- Connects the suction hose to the squeegee bar of a floor scrubber.
- Datum: the top of the aluminium bar. It has a 32 mm round hole, but the flat top is only 26 mm wide; beyond it, the sides fall away by 22 mm over 12.
- Mount: a 6.35 mm steel plate lies on the bar's top. Its notch, open to the rear, comes within 20 mm of the hole's centre in front and 21 mm at the sides.
- Hose cuff: 38 mm bore, needing 30 mm of grip or more. It points straight up.
- Users pull the hose off by hand to clear blockages, and the bar is knocked out of its mount now and then.
- Dirty water, grit and about 18 litres of air a second; the bore should be 25 mm or more.
- No air leak at the bar, without sealant.
- 4,000 a year.

The hole is wider than the bar's flat top, so its rim dips at both sides and a flat flange can't seal on it. The seal has to be inside the hole. A soft plug does that and also gives way when the bar is knocked. TPE is rubbery, and can be injection moulded in one shot without curing.

The plug goes 13 mm into the bar. It is 33.2 to 33.5 mm across, so the 32 mm hole squeezes it by over a millimetre; a taper at its foot starts it. A shoulder at the bar's top stops it from being pushed through.

Above, the spigot stands 42 mm high and tapers from 38.8 mm at its foot to 38 mm at its top, whose outer edge is rounded by 1 mm to start the cuff. The mounting plate leaves only 0.6 mm for the cuff's wall in front, and so stops it 6.35 mm up. A spigot 36 mm high would leave 29.65 mm of grip there, not 30, and with a taper from 38 to 37.2 mm it would be 37.9 mm across at that height, so the cuff would never tighten. Here no part of the grip is narrower than the cuff's bore: it is over 34 mm long, with a squeeze of up to 0.7 mm just above the plate. The narrowest bore is 27 mm as moulded, in the plug; the squeeze in the hole closes it to about 25.7 mm, still over the 25 needed. It widens upwards to over 31 mm, so debris that enters can go on.

The part in build123d (millimetres):

```python
"""Hose spigot. A soft plug in the bar, which takes the cuff of a 38 mm suction hose."""

import math
from build123d import *

SPIGOT_D = 27


def unit(v):
    return v / v.length


def facing(ring):
    """The normal of a closed polygon, by the right-hand rule."""
    return unit(sum((a.cross(b) for a, b in zip(ring, ring[1:] + ring[:1])), Vector()))


def inset(ring, by):
    """A flat polygon with all its sides moved inward."""
    ring = [Vector(p) for p in ring]
    up = facing(ring)
    sides = [up.cross(unit(b - a)) for a, b in zip(ring[-1:] + ring, ring + ring[:1])]
    return [p + (a + b) * (by / (1 + a.dot(b))) for p, a, b in zip(ring, sides, sides[1:])]


def outline(points, r=0, shrink=0, z=0):
    """A polygon with rounded corners, moved inward by shrink; a third number at a point is its own radius."""
    corners = [p + Vector(0, 0, z) for p in inset([p[:2] for p in points], shrink)]
    up, arcs = facing(corners), []
    for k, p in enumerate(corners):
        a, b = unit(corners[k - 1] - p), unit(corners[(k + 1) % len(corners)] - p)
        radius, half = points[k][2] if len(points[k]) > 2 else r, math.acos(a.dot(b)) / 2
        radius = radius and max(radius - math.copysign(1, b.cross(a).dot(up)) * shrink, 0.5)
        reach = radius / math.tan(half)
        arcs.append((p + a * reach, p + unit(a + b) * (radius / math.sin(half) - radius), p + b * reach) if radius else (p,))
    edges = []
    for arc, following in zip(arcs, arcs[1:] + arcs[:1]):
        edges += [Edge.make_three_point_arc(*arc)] if len(arc) > 1 else []
        edges += [Edge.make_line(arc[-1], following[0])] if (arc[-1] - following[0]).length > 1e-5 else []
    return Wire(edges)


def turned(profile, r=0, angle=360):
    """A profile of (radius, z) revolved about z."""
    return Solid.revolve(Plane.XZ * Face(outline(profile, r)), angle, Axis.Z)


with BuildPart() as spigot:
    # The cuff tightens on the taper until the mounting plate stops it, 6.35 above the bar
    add(turned([(SPIGOT_D / 2, -13), (15.7, -13), (16.6, -11), (16.75, 0), (19.4, 0), (19, 42, 1), (16.2, 42), (15.8, 5), (SPIGOT_D / 2 + 0.3, 2)]))

result = spigot.part
```
